High-voltage switchgear on a robot's steel shelf needs a wall round it, made in two equal halves that meet at the middle of an area 617 mm long and 477 wide. Cables up to 16 mm thick leave through both ends, spread up to 187 mm either side of the centre line with their axes 82 mm above the shelf, and a rubber sheet will close the opening round them. Wiring inside rises to 121 mm. A lid with a 24 mm skirt slips over the top and is held by M5 screws through its long sides, 240 mm from the middle; its nuts can't be reached once the lid is on. The air is dry, and 300 halves are needed a year.

Half the wall is a U: one end and two half sides from a single strip of 1.5 mm DC01, with two bends. The same blank turned half round makes the other half, so there is one drawing and only two seams. It is welded to the shelf, which serves as the box's floor.

The outside is 620 x 480 mm for both halves together, just round the switchgear. At 130 mm high it stands 9 mm above the tallest wiring.

The end has a slot of 400 x 40 mm, centred at 82 mm. The outermost cables reach 195 mm from the centre line, so they clear its ends by 5 mm. Its corners are rounded to 10 mm, and the flat metal round it gives the rubber sheet a face to stick to.

Each side has a 6.4 mm hole for a pressed-in M5 nut, 12 mm under the top edge, where the lid's skirt covers it.

The model, in build123d:

```python
"""Box wall. The rear half of the box's wall."""

from build123d import *

X, Y, Z = Vector(1, 0, 0), Vector(0, 1, 0), Vector(0, 0, 1)
ON_BASE = (Align.CENTER, Align.CENTER, Align.MIN)
CLINCH = {4: (7.9, 2, 5.4), 5: (8.7, 2, 6.4), 6: (11, 4, 8.7)}  # across, high, hole in the sheet
BOX_L = 620
BOX_W = 480
BOX_H = 130
BOX_T = 1.5
BOX_LID = 24
BOX_SCREW_X = 240
TERMINAL_Z = 72
GLAND_Z = TERMINAL_Z + 10
SLOT_L = 400
SLOT_W = 40
SLOT_CORNER = 10


def at(point, up=Z, along=None):
    """A place with its z axis along up and its x axis along along."""
    return Location(Plane(point, x_dir=along, z_dir=up))


def holes(d, starts, way, depth, mode=Mode.SUBTRACT):
    """Round holes in the part that is being built."""
    with Locations(*[at(start, way) for start in starts]):
        Cylinder(d / 2, depth, align=ON_BASE, mode=mode)


def outline(corners, plane=Plane.XY):
    """A sketch through corners (x, y) or (x, y, radius)."""
    with BuildSketch(plane) as sketch:
        Polygon(*[corner[:2] for corner in corners], align=None)
        for x, y, *radius in corners:
            if radius:
                fillet(sketch.vertices().sort_by_distance((x, y, 0))[0], radius[0])
    return sketch.sketch


def folded(line, t, radii=None, plane=Plane.XY):
    """The section of a strip of thickness t that is bent along this middle line; radii are inside, t if left out."""
    points = [Vector(*p) for p in line]
    ways = [(b - a).normalized() for a, b in zip(points, points[1:])]
    sides = [[], []]
    for k, point in enumerate(points):
        before, after = ways[max(k - 1, 0)], ways[min(k, len(ways) - 1)]
        mitre = Z.cross(before + after) / (1 + before.dot(after)) * t / 2
        turn = before.cross(after).Z
        for side, sign in zip(sides, (1, -1)):
            radius = [(radii[k - 1] if radii else t) + (t if turn * sign < 0 else 0)] if abs(turn) > 0.01 else []
            side.append((*tuple(point + mitre * sign)[:2], *radius))
    return outline(sides[0] + sides[1][::-1], plane)


def window(width, height, places, radius=2):
    with BuildSketch(*map(Plane, places)) as openings:
        RectangleRounded(width, height, radius)
    for face in openings.sketch.faces():
        extrude(face, 5, both=True, mode=Mode.SUBTRACT)


x, y = (BOX_L - BOX_T) / 2, (BOX_W - BOX_T) / 2
with BuildPart() as wall:
    extrude(folded([(0, -y), (x, -y), (x, y), (0, y)], BOX_T), BOX_H, Z)
    window(SLOT_L, SLOT_W, [at((x, 0, GLAND_Z), X, Y)], SLOT_CORNER)
    holes(CLINCH[5][2], [(BOX_SCREW_X, -BOX_W, BOX_H - BOX_LID / 2)], Y, 2 * BOX_W)

result = wall.part
```
